The piston rod of an air cylinder swings a gripper's bar through this part, pushing with 754 N and pulling with 633 N. Its datum is the axis of the 7.96 mm pin in the bar's clevis, whose lugs are 18 mm apart with a floor edge 11 mm from the axis. A bronze bush, 10 mm outside and 15 mm long, runs on that pin. The rod's face is 22.1 mm from the axis and has a female M8 thread 13 mm deep. That distance must be adjustable by 1.4 mm each way and then locked by a 4 mm thin nut. The joint swings about 47°. One goes into each of 30 grippers a year.

The adjustment suggests an eye with a threaded shank: turning the rod on it changes the length. I make it in one piece of C45 steel, milled at the eye and turned at the shank, then blackened.

The eye is 17 mm thick, leaving 0.5 mm to each lug, and its 9 mm radius clears the clevis floor by 2 mm. Round the 10 mm bore that leaves a 4 mm wall.

A shoulder 14 mm from the axis ends the neck. The M8 shank beyond it is 18 mm long, so about 10 mm is in the rod at the middle setting and 8.5 mm when screwed out. At the shortest setting 6.7 mm remains between shoulder and rod, just enough for the 2.5 mm thread relief and the 4 mm nut. The relief is 6.2 mm across, where 754 N makes 25 MPa.

The part in FreeCAD (millimetres):

```python
"""Rod end. Origin on the rod pin; its M8 shank screws into the piston rod."""

import FreeCAD as App
import Part
from FreeCAD import Vector

LEAD_IN = 0.5                                   # chamfer of the bore's two mouths
EYE_R, EYE_T, EYE_NECK, EYE_BORE = 9, 17, 14, 10
SHANK_L = 18
SHANK_RELIEF_D = 6.2
SHANK_RELIEF_L = 2.5
ROD_THREAD = 8
FAR = Vector(0, 1, 0)


def half_section(*points):
    """A closed (radius, z) outline, to be revolved about z."""
    corners = [Vector(x, 0, z) for x, z in points]
    return Part.Face(Part.makePolygon(corners + corners[:1]))


r, relief, tip = ROD_THREAD / 2, SHANK_RELIEF_D / 2, EYE_NECK + SHANK_L

near = -EYE_T / 2
left, right = Vector(-EYE_R, near, 0), Vector(EYE_R, near, 0)
top_left, top_right = Vector(-EYE_R, near, EYE_NECK), Vector(EYE_R, near, EYE_NECK)
outline = Part.Wire([
    Part.Arc(left, Vector(0, near, -EYE_R), right).toShape(),
    Part.makeLine(right, top_right),
    Part.makeLine(top_right, top_left),
    Part.makeLine(top_left, left),
])
eye = Part.Face(outline).extrude(FAR * EYE_T)

# Chamfered H7 bore
eye = eye.cut(Part.makeCylinder(EYE_BORE / 2, EYE_T, Vector(0, near, 0), FAR))
mouths = [e for e in eye.Edges
          if isinstance(e.Curve, Part.Circle) and abs(e.Curve.Radius - EYE_BORE / 2) < 1e-6]
eye = eye.makeChamfer(LEAD_IN, mouths)

shank = half_section((0, EYE_NECK), (relief, EYE_NECK), (relief, EYE_NECK + SHANK_RELIEF_L), (r, EYE_NECK + SHANK_RELIEF_L),
                     (r, tip - r + relief), (relief, tip), (0, tip)).revolve(Vector(0, 0, 0), Vector(0, 0, 1), 360)

result = eye.fuse(shank).removeSplitter()
Part.show(result)
```
